Behind the middle frame of our robot's waist, coolant hoses rise from the deck and cross the platform. Hands and loose leads catch on them. I'd like a cover over that strip, removable with a hex key.

Work from the platform's top face and its centre line, x rearward from the platform's middle. The frame's rear wall ends at x = 65, and a cross rail starts at x = 140. The hoses reach 33 mm above the face. Screw it only to the platform's rim: flat from 198 to 218 mm on either side of the centre line, with M3 threads possible 4 mm deep. Nothing rests on the cover. Two a year, indoors, near water with glycol.

The rim gives support only at the two ends, so the cover is a bridge: one strip of 1.5 mm 5052, laser-cut and bent four times. This alloy takes a 2 mm inside radius without cracking, and anodising guards it against spilt coolant.

It is 62 mm wide and centred at x = 107, which leaves 11 mm to the frame and 2 mm to the rail. The inside height is 40.5 mm, some 7 mm over the hoses. Both ends slope down at 45°, so a lead slides off instead of hooking on a corner.

A 12 mm foot at each end lies on the rim, with two M3 button screws 42 mm apart. The feet end at 218 mm, where the flat ends.

The strip has no stiffening flange and gives under a leaning hand. It is a guard, not a handle.

The model, in FreeCAD:

```python
"""Hose hood. Bridges the platform behind the frame, over the return hoses. Its ends slope down to the rim.

The origin is the middle of the hood's width, at x = 107 on the platform; z = 0 is the platform's top face.
"""

import math
import FreeCAD as App
import Part
from FreeCAD import Vector

CLEARANCE = {3: 3.4, 4: 4.5, 5: 5.5, 6: 6.6}
HOOD_W = 62
HOOD_H = 42
HOOD_HALF_L = 206
HOOD_SLOPE = 45
HOOD_T = 1.5
HOOD_FOOT, HOOD_SCREW_PITCH = 12, 42
BEND_R = 2


def tan(degrees):
    return math.tan(math.radians(degrees))


def grid(a, b):
    return [Vector(x, y, 0) for x in (-a / 2, a / 2) for y in (-b / 2, b / 2)]


def bend(body, places, radius):
    """Rounds the edges across the hood at the given (y, z) places, at both ends."""
    centres = [Vector(0, side * y, z) for y, z in places for side in (-1, 1)]
    edges = [e for e in body.Edges if any(e.CenterOfMass.distanceToPoint(c) < 0.01 for c in centres)]
    return body.makeFillet(radius, edges)


HOOD_SCREWS = grid(HOOD_SCREW_PITCH, 2 * HOOD_HALF_L + HOOD_FOOT + 2)

crest, toe, end, shift = HOOD_HALF_L - (HOOD_H - HOOD_T) / tan(HOOD_SLOPE), HOOD_HALF_L, HOOD_HALF_L + HOOD_FOOT, HOOD_T * tan(HOOD_SLOPE / 2)
lower, upper = [(crest, HOOD_H - HOOD_T), (toe, 0)], [(toe + shift, HOOD_T), (crest + shift, HOOD_H)]

half = [*lower, (end, 0), (end, HOOD_T), *upper]
outline = half + [(-y, z) for y, z in reversed(half)]
points = [Vector(-HOOD_W / 2, y, z) for y, z in outline]
side = Part.Face(Part.makePolygon(points + points[:1]))
hood = side.extrude(Vector(HOOD_W, 0, 0))

hood = bend(hood, [lower[0], upper[0]], BEND_R)
hood = bend(hood, [lower[1], upper[1]], BEND_R + HOOD_T)

hood = hood.cut([Part.makeCylinder(CLEARANCE[3] / 2, HOOD_T, place) for place in HOOD_SCREWS])

result = hood
Part.show(result)
```
